A levelling plate on a robot's elbow turns on a matched pair of tapered roller bearings. Your part closes the outer end of its hub and holds the bearings' outer rings.

Depths are from the hub's outer face, which is flat to 128 mm across. The bore is 90 mm. The outer rings rest on a shoulder at the bottom, and their near side is 15.75 mm deep. They must be clamped. The inner rings stick out further, to 10 mm deep, and stay still while the plate turns, so nothing may rub on them within 85 mm diameter. A 62 mm washer on the fixed shaft ends level with the hub's face, and its screw head, 16 mm across, stands 10 mm proud. The hub has six M6 holes on a 108 mm circle.

Flour dust has to stay out and grease in. The plate swings through less than half a turn. Quantity: 200 a year.

To clamp the rings for certain, the cap must touch them before it touches the hub. At assembly the end of its spigot is faced to 0.2 mm more than the depth measured in that hub, with the bearings in, so the flange stands 0.2 mm off the hub. Sealant fills that gap and keeps dust out.

A spigot made straight to 15.95 mm, for the nominal depth of 15.75 mm, would be too short to be certain. Each of the two outer rings may be about 0.1 mm narrow, which uses the 0.2 mm all up, and the bore's depth has its own error; the flange can then meet the hub first and leave the rings loose. So the spigot is made 16.5 mm long, as in the model below. With both rings narrow it needs 15.75 + 0.2 + 0.2 = 16.15 mm, which leaves 0.35 mm for a bore that is too deep.

In a nominal hub 0.55 mm is faced off, and the 0.5 mm chamfer goes with it, so the outer edge is broken again before the cap goes in. The faced end is bare steel, but lies in grease.

The spigot is 89.96 mm outside, which centres it in the bore, and 85 mm inside, which clears the inner rings and rollers.

The fixed screw head stands 10 mm proud of the hub. A dome with its ceiling 12 mm above the flange's underside leaves about 2 mm over it. The dome's roof is 6 mm thick.

The flange is 126 mm across and 8 mm thick, with six 6.6 mm holes on the 108 mm circle. It stays inside the hub's 128 mm face.

All faces are round about one axis, so it is turned from C45 bar, drilled, and blackened against rust.

The model, in build123d:

```python
"""Plate cap. z = 0 is the underside of its flange, 0.2 mm off the hub's face; +z points away from the hub."""

import math
from dataclasses import dataclass
from build123d import *

LEAD_IN = 1
PLAY = 0.04
PLATE_HUB = (-162, -239)
PLATE_BEARING = (50, 90, 55)
PLATE_SEAT = 174
PLATE_CUPS, PLATE_ABUTMENT, PLATE_NIP = 43.5, 85, 0.2                       # over its cups; bore beside them; the cap stands so far off the hub, on sealant, and clamps them
PLATE_SPARE = 0.55                         # on the spigot's end, which is faced at assembly to the depth measured in its hub, plus the nip
PLATE_INSET = (PLATE_BEARING[2] - PLATE_CUPS) / 2
PLATE_CAP, PLATE_DOME = (126, 8), (12, 18)                                  # dome: inside, outside
PITCH = {3: 0.5, 4: 0.7, 5: 0.8, 6: 1, 8: 1.25, 10: 1.5, 12: 1.75, 16: 2, 20: 2.5, 24: 2}      # M24 is fine
CLEAR = {3: 3.4, 4: 4.5, 5: 5.5, 6: 6.6, 8: 9, 10: 11, 12: 13.5, 16: 17.5, 20: 22}


def polar(length, angle):
    return Vector(length, 0).rotate(Axis.Z, angle)


def contour(*points):
    """A closed outline. A third number breaks that corner: a chamfer if positive, a radius if negative."""
    corners, edges = [], []
    for k, point in enumerate(points):
        here, size = Vector(*point[:2]), point[2] if len(point) > 2 else 0
        back, on = ((Vector(*points[(k + step) % len(points)][:2]) - here).normalized() for step in (-1, 1))
        half = math.radians(back.get_angle(on)) / 2
        leg = size if size >= 0 else -size / math.tan(half)
        corners.append((here + back * leg, here + on * leg, here + (back + on).normalized() * -size * (1 / math.sin(half) - 1), size))
    for (start, end, middle, size), following in zip(corners, corners[1:] + corners[:1]):
        if size:
            edges.append(Edge.make_line(start, end) if size > 0 else Edge.make_three_point_arc(start, middle, end))
        edges.append(Edge.make_line(end, following[0]))
    return Wire(edges)


def half_section(*points):
    """The half section of a turned shape about z, from points of radius and height."""
    return Plane.XZ * Face(contour(*points))


@dataclass(frozen=True)
class Holes:
    """A hole pattern; each place has z pointing out of the face."""
    places: list
    d: float
    depth: float
    kind: str = "through"      # through, reamed, dowel, tapped or tapped through
    sink: tuple = ()           # counterbore: diameter, depth; countersink: diameter alone
    way: float = 0             # how deep it is drilled, if it runs on as a passage

    @property
    def drill(self):
        return self.d - PITCH[self.d] if "tapped" in self.kind else self.d

    @property
    def drill_depth(self):
        return self.way or self.depth + {"tapped": 2.5 * PITCH.get(self.d, 0), "dowel": 1}.get(self.kind, 0)

    @property
    def cutter(self):
        r, core, floor = self.d / 2, self.drill / 2, -self.drill_depth
        top = [(0, 1), (r, 1)]
        if self.sink:
            wide = self.sink[0] / 2
            top = [(0, 1), (wide, 1), *([(wide, -self.sink[1]), (r, -self.sink[1])] if len(self.sink) > 1 else [(wide, 0), (r, r - wide)])]
        end = [(r, -self.depth), (0, -self.depth)]
        if self.kind in ("tapped", "dowel"):
            end = [*([(r, -self.depth), (core, -self.depth)] if core < r else []), (core, floor), (0, floor - 0.6 * core)]
        return Solid.revolve(half_section(*top, *end), 360, Axis.Z)

    def seats(self, place=Location(), lift=0):
        return [place * spot * Pos(0, 0, lift) for spot in self.places]

    def threads(self):
        return [{"male": False, "d": self.d, "pitch": PITCH[self.d], "from": tuple(p.position), "to": tuple((p * Pos(0, 0, -self.depth)).position)}
                for p in self.places]


def circle_of(count, d, face=Location(), start=None):
    start = 180 / count if start is None else start
    return [face * Pos(polar(d / 2, start + 360 * k / count)) for k in range(count)]


def top(z):
    return Pos(0, 0, z)


def cut(shape, *places):
    with Locations(*places or [Location()]):
        add(shape, mode=Mode.SUBTRACT)


def drill(*patterns):
    for holes in patterns:
        cut(holes.cutter, *holes.places)


PLATE_BORE = -PLATE_HUB[1] - PLATE_SEAT - PLATE_INSET
PLATE_CAP_PATTERN = Holes(circle_of(6, 108, top(PLATE_CAP[1])), CLEAR[6], PLATE_CAP[1])
PLATE_SPIGOT = PLATE_BORE - PLATE_CUPS + PLATE_NIP + PLATE_SPARE

r, inside, (room, crown) = PLATE_BEARING[1] / 2 - PLAY / 2, PLATE_ABUTMENT / 2, PLATE_DOME
with BuildPart() as p:
    revolve(half_section((0, room), (inside - 4, room), (inside - 4, 0), (inside, -4), (inside, -PLATE_SPIGOT), (r, -PLATE_SPIGOT, 0.5), (r, 0), (PLATE_CAP[0] / 2, 0, 0.5),
                         (PLATE_CAP[0] / 2, PLATE_CAP[1], LEAD_IN), (r, PLATE_CAP[1]), (r - 3, crown), (0, crown)), Axis.Z)
    drill(PLATE_CAP_PATTERN)

result = p.part
```
